- Delivers one of a transformer's two isolated outputs: 115 V ±5% at 0.7 A, hot and continuously loaded.
- The core gives 0.51 V a turn with no load. At full load the input side takes off about 3% of that.
- Wound last, on a film-covered coil of 56.9 × 81.1 mm with 15.8 mm corners.
- Taped margins leave 34.5 mm of length. Between this seat and the core's outer leg there is 3.5 mm, of which a cloth wrap takes 0.5 mm.
- Both ends must leave at the top.
- Wire: stock diameters with grade 2 enamel, at about 3.5 A/mm².
- Yearly number: 20,000.

At 0.7 A and 3.5 A/mm² the wire needs 0.2 mm². Stock wire of 0.50 mm has 0.196 mm².

I choose 240 turns, which give 123 V idle. A mean turn is about 256 mm, so the wire is 61 m long with some 7 ohms when hot. It loses 4.9 V and the input side 3.7 V, which leaves about 114 V. That is near the middle of the band; a load test has to confirm it.

Sixty turns fill the 34.5 mm, so there are four layers. The even number brings both ends to the top, and no lead has to cross the winding. With enamel and some bowing on the flats the build is 2.5 mm, against 3.0 mm free under the wrap. The winding is a plain ring with rounded corners, laid by a programmed winder straight on the film.

The part in CadQuery (millimetres):

```python
"""Outer secondary."""

from math import radians, tan
import cadquery as cq

DRAFT = 0.5
SLOPE = tan(radians(DRAFT))
CORE_W = 96
STACK = 54
LEG, WINDOW_H = CORE_W / 6, CORE_W / 2
TUBE_X, TUBE_Y, TUBE_R, TUBE_H = LEG + 1.7, STACK / 2 + 1.6, 1.5, WINDOW_H - 0.4
FLANGE_Y = 44.5
FLANGE_T = 1.5
FLANGE_Z = 0.7
ROOM_Z0, ROOM_Z1 = FLANGE_Z + FLANGE_T + FLANGE_Y * SLOPE, TUBE_H - FLANGE_T - FLANGE_Y * SLOPE
ROOM_H = ROOM_Z1 - ROOM_Z0
SECONDARY_MARGIN = 4.3
ROUNDING = 1.2  # the wire lies tight at the corners and bows 9% on the flats, so the radius grows faster than the build
CROSSOVER = 1.2  # more build outside the core, where the primary's taps cross its layers
BARRIER = (7.7, 8.1)
SECONDARY_OUTER = (10.75, 13.25)


def contour(build):
    """Half width, half depth and corner radius of the coil at this build."""
    head = build + CROSSOVER * min(1, build / BARRIER[0])
    return TUBE_X + build, TUBE_Y + head, TUBE_R + ROUNDING * head


def coil(build, height):
    """The coil, solid to its middle, up to this build."""
    x, y, radius = contour(build)
    return cq.Workplane("XY").rect(2 * x, 2 * y).extrude(height).edges("|Z").fillet(radius)


def layer(builds, height):
    """A layer that is wound round the bobbin's tube."""
    inside, outside = builds
    return coil(outside, height).cut(coil(inside, height))


result = layer(SECONDARY_OUTER, ROOM_H - 2 * SECONDARY_MARGIN)
```
